Two arms, one at each side of a circuit breaker's cradle, move the breaker's body, and a shaft across the cradle must turn both together through 116°. With x from the cradle's middle, its two pinions are bored 12 mm and held by 4 mm pins at x -2 and 72; it runs in 12 mm bronze bushes at x 17.2 to 32.2 and 37.8 to 52.8 and in 14 mm wide bearings centred at ±139, also bored 12; the arms, 3 mm thick and 33 mm long to their pins, start at ±146.3 and have 11 mm bores with a flat 3.5 mm from the centre, and side plates stand at ±156. Racks drive the pinions with up to 6.5 kN in all at 11.25 mm radius, the bearings are greased, and 2,000 shafts a year are built.

Both sides of the body must move together, so stiffness in torsion matters as well as strength. The racks give 6,500 x 11.25 = 73 N m, about 37 N m for each arm. The left arm is 70 mm further from its pinion's pin than the right one. On a 12 mm shaft this adds 0.016 rad of twist, or 0.5 mm at the arm's pin.

The shaft is turned from 42CrMo4, as racking bends it beside the pinions with an estimated 260 MPa, still to be tested. It is ground to 11.94 mm, which gives 0.06 mm of play in the bearings, and cross drilled 4 mm for the two pins.

Each end steps down to 10.94 mm, so the arm sits against a shoulder. The flats on both ends face the same way and line the arms up. The ends stand 3 mm out of the arms, which leaves room for a fillet weld, and stop 3.7 mm short of the side plates. 42CrMo4 hardens and can crack beside a weld, so the ends are preheated to 200 to 300 °C and cool slowly afterwards. The two outer bearings have to go on before the arms and end 0.3 mm from them, so they are slid in toward the pinions for the welding, and greased only once the shaft is cold.

The model, in CadQuery:

```python
"""Cross shaft. Its z is the cradle's x, counted from the cradle's middle."""

import cadquery as cq


def spaced(count, pitch, middle=0):
    return [middle + (k - (count - 1) / 2) * pitch for k in range(count)]


SIDES = (-1, 1)
SHEET = 3  # steel plates, and their inner bend radius
PLAY = 0.06  # a running shaft under its hole
POLE_PITCH = 70
POLES = spaced(4, POLE_PITCH)
MID = POLES[2]  # midway between the two racks
CROSS_D = 12
RACKING_ARM_X = 146.3
RACK_W = 14
RACK_X = (MID - 25, MID + 25)
PINION_HUB_L = 10
PINION_PINS = [x + s * (RACK_W + PINION_HUB_L) / 2 for x, s in zip(RACK_X, SIDES)]

end = RACKING_ARM_X + 2 * SHEET  # stands out of the arms for their fillet welds

part = (
    cq.Workplane("XY")
    .circle((11 - PLAY) / 2)
    .extrude(end, both=True)
    .faces("<Z or >Z")
    .edges()
    .chamfer(0.3)
)
part = part.union(
    cq.Workplane("XY").circle((CROSS_D - PLAY) / 2).extrude(RACKING_ARM_X, both=True)
)

for s in SIDES:
    part = part.cut(
        cq.Workplane("XY")
        .box(CROSS_D - 3.5, 2 * CROSS_D, 2 * SHEET, centered=(False, True, True))
        .translate((3.5, 0, s * (RACKING_ARM_X + SHEET)))
    )

part = part.cut(
    cq.Workplane("YZ")
    .pushPoints([(0, x) for x in PINION_PINS])
    .circle(4 / 2)
    .extrude(10, both=True)
)

result = part
```
